- Carries a driven, steered wheel of a field robot between two suspension ball joints.
- Datum: the point where the kingpin line (vertical) meets the wheel's axis.
- Ball joints: bore 6, faces 22 apart, centred on the kingpin line 53 above and 32 below the datum.
- Tie rod's ball: bore 6, upright, 17 wide, centred 31 outward, 35 toward the robot's near end and 15 below.
- Wheel bearings: two of 12 x 28 x 8 with an 8 mm spacer between them; the outermost face lies 50 outward.
- A universal joint of 20 mm diameter turns about the datum, and its stub passes outward, 16 mm across up to the bearings and 12 in them.
- Room: inside a rim of 60 mm radius; the wheel's spokes begin 68 outward.
- Load: 650 N upward at the tyre, taken by the upper ball joint.
- Soil, stones and knocks. Two a year.

Everything hangs on one block round the bearings, with two prongs that reach inward over and under the universal joint. A welded part would warp at the bearing seat, and two a year don't pay for a casting pattern, so it is milled from solid.

The body is 26 mm thick: 24 for the bearings and spacer, and a 2 mm shoulder behind them. Two M4 screws beside the bore keep the bearings in with their heads.

The prongs end at the balls' faces, 42 above and 21 below the datum. Each is 14 wide and 8.5 thick, and has an M6 thread for the joint's screw. The upright load alone bends the upper root with 650 N x 24 mm / (14 x 8.5²/6) = 93 MPa. In 7075 that leaves about five times to yield, which I want for knocks and for the sharp corner there.

The steering arm is 8.5 mm thick too. It lies on top of the tie rod's ball, with its underside 6.5 below the datum.

The part in FreeCAD (millimetres):

```python
"""Right knuckle."""

import math

import FreeCAD as App
import Part
from FreeCAD import Vector

X = Vector(1, 0, 0)
Z = Vector(0, 0, 1)
PITCH = {2.5: 0.45, 3: 0.5, 4: 0.7, 5: 0.8, 6: 1, 8: 1.25, 12: 1.5}
CORE = {2.5: 2.05, 3: 2.5, 4: 3.3, 5: 4.2, 6: 5, 8: 6.8, 12: 10.5}
HOLE_LEAD_IN = 0.4
TYRE_D = 170
AXLE_Z = TYRE_D / 2
LOWER_BALL_Z, UPPER_BALL_Z = 53, 138
BALL_W = 22
KNUCKLE_BACK, KNUCKLE_FACE, PRONG_T, PRONG_HALF = 24, 50, 8.5, 7  # outward from the kingpin
HUB_W = 8  # each of the two hub bearings, and the spacers between them
KEEPERS = [(12, 12), (-12, -12)]  # screws whose heads keep the hub bearings in
CRANK_Z = 148
STEER_ARM = (31, 35)
TIE_BALL_W = 17
CRANK_BALL_Z = {1: CRANK_Z - TIE_BALL_W / 2, -1: CRANK_Z - 1.5 * TIE_BALL_W}  # both rods lie between two cranks, on one screw
TIE_BALL_Z = {s: z - 52.5 for s, z in CRANK_BALL_Z.items()}  # both rods slope alike: running straight, a wheel steers 1.8 degrees at most over its travel; at full lock a Cardan joint stays under 45


def holes(part, kind, d, points, along, depth, blind=False):
    """Holes that start at the points. kind: bore (d across) or tap (for a screw of size d)."""
    r = d / 2
    for at in points:
        at = Vector(*at)
        part = part.cut(Part.makeCylinder(r, depth, at, along))
        if kind == "bore":
            part = part.cut(Part.makeCone(r + HOLE_LEAD_IN, r, HOLE_LEAD_IN, at, along))
        if blind:
            core, end = CORE[d] / 2, depth + 2 * PITCH[d]
            part = part.cut(Part.makeCylinder(core, end, at, along))
            part = part.cut(Part.makeCone(core, 0, 0.6 * core, at + along * end, along))
    return part


def outline(points, x):
    """A polygon in (y, z) at x with round corners; a third number is that corner's own radius."""
    corners = [Vector(x, p[0], p[1]) for p in points]
    arcs, ends = [], []
    for i, p in enumerate(points):
        corner = corners[i]
        if len(p) < 3:
            arcs.append(None)
            ends.append((corner, corner))
            continue
        r = p[2]
        a = (corners[i - 1] - corner).normalize()
        b = (corners[(i + 1) % len(corners)] - corner).normalize()
        half = a.getAngle(b) / 2
        start = corner + a * (r / math.tan(half))
        end = corner + b * (r / math.tan(half))
        middle = corner + (a + b).normalize() * (r / math.sin(half) - r)
        arcs.append(Part.Arc(start, middle, end).toShape())
        ends.append((start, end))
    edges = []
    for i, arc in enumerate(arcs):
        if arc:
            edges.append(arc)
        edges.append(Part.LineSegment(ends[i][1], ends[(i + 1) % len(ends)][0]).toShape())
    return Part.Face(Part.Wire(edges))


BEARINGS = {"626": (6, 10.2, 19, 6), "6001": (12, 17.1, 28, 8), "6804": (20, 23.8, 32, 7), "6901": (12, 15.8, 24, 6), "6902": (15, 19.2, 28, 7)}  # bore, inner ring, outside, width


def seat_of(size):
    """The K7 bore that holds a bearing's outer ring."""
    return BEARINGS[size][2] - 0.01


hand = -1

lower, upper = LOWER_BALL_Z - AXLE_Z + BALL_W / 2, UPPER_BALL_Z - AXLE_Z - BALL_W / 2
tie = TIE_BALL_Z[hand] - AXLE_Z + TIE_BALL_W / 2 + PRONG_T
arm, h = -hand * STEER_ARM[1], PRONG_HALF
under = [(-21, tie - PRONG_T, 3.5), (-21, lower, 8)]
plan = [(h, upper), (-h, upper), (-h, 23, 6), (-21, 19, 8), (-21, tie, 3.5), (-STEER_ARM[1] - h, tie), (-STEER_ARM[1] - h, tie - PRONG_T), *under, (21, lower, 14), (21, 19, 8), (h, 23, 6)]

p = outline([(hand * y, *rest) for y, *rest in plan], KNUCKLE_BACK).extrude(X * (KNUCKLE_FACE - KNUCKLE_BACK))
prongs = [Part.makeBox(KNUCKLE_BACK + h, 2 * h, PRONG_T, Vector(-h, -h, z)) for z in (lower, upper - PRONG_T)]
p = p.multiFuse(prongs).removeSplitter()
p = p.cut(Part.makeCylinder(24 / 2, KNUCKLE_FACE - KNUCKLE_BACK, Vector(KNUCKLE_BACK, 0, 0), X))
p = holes(p, "bore", seat_of("6001"), [(KNUCKLE_FACE, 0, 0)], -X, 3 * HUB_W)
p = holes(p, "tap", 6, [(0, 0, lower)], Z, PRONG_T)
p = holes(p, "tap", 6, [(0, 0, upper), (STEER_ARM[0], arm, tie)], -Z, PRONG_T)
p = holes(p, "tap", 4, [(KNUCKLE_FACE, hand * y, z) for y, z in KEEPERS], -X, 8, blind=True)

result = p.removeSplitter()
Part.show(result)
```
